Work on a hand-cranked dividing table is held on a rotating platter at least 115 mm across, by 12 mm T-slot nuts with M10 studs, and centred in a hardened Morse taper 2 sleeve, 27 mm in diameter and 64 mm long. The platter turns on a housing land 92 to 124 mm across; below that land come a worm wheel with a 40 mm bore, from 15 to 23 mm down, held by four M5 screws on a 53 mm circle, a 35 × 62 × 14 mm bearing from 31 mm down under a 0.5 mm shim, a 4 mm retaining plate that clamps the bearing's inner ring, and an M35 × 1.5 nut that ends 55 mm down. It carries 40 kg flat or 20 kg upright and cuts of 300 N, all up to 40 mm off its face, is locked by two clamps that press its rim down with 3 kN each, may stand 50 mm above the land, must keep chips and coolant off the gears, and is needed 1,500 times a year.

Face, sliding surface and spindle are one grey iron casting, so no joint can upset their alignment. The underside and the seats for bearing and wheel are ground in one holding, to run true together.

At 127 mm the platter covers the whole land and keeps chips off it. It is 34 mm thick. Three T-slots at 120°, 20 mm deep with 21 × 9 mm heads, open through the rim so that nuts slide in from outside. A groove round the rim leaves a 13 mm flange for the clamps.

Upright, 500 N acts 40 + 34 + 38 = 112 mm from the bearing's middle and tips the platter with 56 N m. The land's edge, 62 mm out, turns this into 900 N along the spindle. The spindle's thinnest section, 35 mm outside and 27 mm inside, then carries a pull of 900/390 mm² = 2.3 MPa.

The spindle is open below for knocking shanks out. The rim has 360 lines, one per degree and 1.1 mm apart.

The part in build123d (millimetres):

```python
"""Platter."""

from math import cos, radians, sin, sqrt, tan
from build123d import *

EDGE = 0.5
TICK_VEE, TICK_DEPTH = 60, 0.2
POINT = tan(radians(20)) / 2  # a 140 degree drill's point, per mm of diameter
PITCH = {4: 0.7, 5: 0.8, 6: 1, 8: 1.25, 10: 1.5}
BEARING_BORE = 35
BEARING_W = 14
BEARING_TOP = -31
PLATTER_D, PLATTER_H, RIM_EDGE, FINE_EDGE = 127, 34, 1, 0.3
GROOVE_Z, GROOVE_W, GROOVE_D = 13, 5, 115
FACE_RINGS, RING_DEPTH = (55, 80, 105), 1
SLOT_W, SLOT_HEAD, SLOT_DEPTH, SLOT_END, SLOT_EDGE = 12, (21, 9), 20, 41, 1.5  # ISO 299 T-slot 12
PLATTER_TICKS = [(a, 6 if a % 10 == 0 else 5 if a % 5 == 0 else 4) for a in range(360)]
HUB_D, HUB_L, SPINDLE_D, SPINDLE_END, SPINDLE_BORE = 66, 15, 40, -55, 20
NUT_THREAD = (35, 1.5)
SHIM = (35, 45, 0.5)  # DIN 988, picked at assembly so that the bearing draws the platter onto its land without play
MORSE_L = 64
SOCKET_D, SOCKET_SUNK = 27, 2
GRIP = 0.012
WHEEL_GRIP = 0.025
BEARING_Z = BEARING_TOP - BEARING_W
SPINDLE_SHOULDER = BEARING_TOP + SHIM[2]
JOURNAL_FOOT, THREAD_RELIEF = BEARING_Z - 1, 2.5
WHEEL_BOLTS = 53
WHEEL_TAP = 12


def polar(r, angle, z=0):
    return Vector(r * cos(radians(angle)), r * sin(radians(angle)), z)


def drill_depth(size, tapped):
    return tapped + 4 * PITCH[size]


def turned(*corners):
    """A body of revolution about Z from (diameter, z) corners; a third number chamfers the corner."""
    with BuildPart() as body:
        with BuildSketch(Plane.XZ) as section:
            Polygon(*[(c[0] / 2, c[1]) for c in corners], align=None)
            for d, z, size in (c for c in corners if len(c) == 3):
                chamfer(section.vertices().sort_by_distance((d / 2, z))[0], size)
        revolve(axis=Axis.Z)
    return body.part


def tapped(size, depth):
    """A blind thread over its tap drill, from z = 0 down."""
    core, deep = size - PITCH[size], drill_depth(size, depth)
    return turned((0, 0), (size, 0), (size, -depth), (core, -depth), (core, -deep), (0, -deep - POINT * core))


def vee_ring(d, z, depth):
    """A round groove in the face at z."""
    return turned((d - 2 * depth, z), (d, z - depth), (d + 2 * depth, z))


def quarter(angle):
    """A scale is engraved a quarter at a time: the side that the cutter comes from."""
    return round(angle / 90) * 90


def tick_root(d, angle):
    """The bottom of a tick's vee, at the depth that keeps all lines equally wide."""
    return polar(d / 2, angle) - polar(TICK_DEPTH * cos(radians(angle - quarter(angle))) ** 2, quarter(angle))


def graduation(d, ticks, z, way):
    """The (angle, length) ticks of a scale on a rim of diameter d, running from its edge at z along the axis."""
    vee = lambda a: [tick_root(d, a) + polar(r, quarter(a) + side * TICK_VEE / 2, z) for r, side in ((0, 0), (0.6, -1), (0.6, 1))]
    return [Solid.extrude(Face(Wire.make_polygon(vee(a))), (0, 0, way * length)) for a, length in ticks]


WHEEL_HOLES = PolarLocations(WHEEL_BOLTS / 2, 4, 45).locations
SOCKET_Z = PLATTER_H - SOCKET_SUNK - MORSE_L


def platter_blank(stock=0):
    """The turned platter, with grinding stock on its underside and on the seats of bearing, wheel and taper sleeve."""
    journal, seat, socket = BEARING_BORE + GRIP + 2 * stock, SPINDLE_D + WHEEL_GRIP + 2 * stock, SOCKET_D - 2 * stock
    thread, shoulder, relief = NUT_THREAD[0], SPINDLE_SHOULDER, JOURNAL_FOOT - THREAD_RELIEF
    return turned(
        (SPINDLE_BORE, SPINDLE_END, EDGE), (thread, SPINDLE_END, 1), (thread, relief), (thread - 2.5, relief), (thread - 2.5, JOURNAL_FOOT),
        (journal, JOURNAL_FOOT, EDGE + stock), (journal, shoulder), (seat, shoulder, EDGE + stock), (seat, -HUB_L), (HUB_D, -HUB_L, EDGE), (HUB_D, -stock), (PLATTER_D, -stock, FINE_EDGE + stock),
        (PLATTER_D, GROOVE_Z, FINE_EDGE), (GROOVE_D, GROOVE_Z), (GROOVE_D, GROOVE_Z + GROOVE_W), (PLATTER_D, GROOVE_Z + GROOVE_W, FINE_EDGE), (PLATTER_D, PLATTER_H, RIM_EDGE),
        (socket, PLATTER_H, 1.5 + stock), (socket, SOCKET_Z), (SPINDLE_BORE, SOCKET_Z))


def slot_mouth(width):
    """How far out a slot's flanks run straight."""
    return sqrt(PLATTER_D**2 - width**2) / 2 - EDGE


face, floor = Plane.XY.offset(PLATTER_H), Plane.XY.offset(PLATTER_H - SLOT_DEPTH)
with BuildPart() as platter:
    add(platter_blank())
    for d in FACE_RINGS:
        add(vee_ring(d, PLATTER_H, RING_DEPTH), mode=Mode.SUBTRACT)
    for plane, width, height, slope in ((floor, SLOT_W, SLOT_DEPTH, 0), (floor, *SLOT_HEAD, 0), (face, SLOT_W + 2 * SLOT_EDGE, -SLOT_EDGE, 45)):
        with BuildSketch(plane), PolarLocations(PLATTER_D / 2, 3):
            SlotCenterToCenter(PLATTER_D - 2 * SLOT_END, width)
        extrude(amount=height, taper=slope, mode=Mode.SUBTRACT)
    for width, height in ((SLOT_W, SLOT_DEPTH), SLOT_HEAD):  # chamfers where the slots open into the rim
        with BuildSketch(floor), PolarLocations(slot_mouth(width), 3):
            Trapezoid(width + 4 * EDGE, 2 * EDGE, 45, rotation=90, align=(Align.CENTER, Align.MAX))
        extrude(amount=height, mode=Mode.SUBTRACT)
    with Locations(Pos(0, 0, -HUB_L) * Rot(180, 0, 0)), Locations(*WHEEL_HOLES):
        add(tapped(5, WHEEL_TAP), mode=Mode.SUBTRACT)
    add(graduation(PLATTER_D, PLATTER_TICKS, 0, 1), mode=Mode.SUBTRACT)

result = platter.part
```
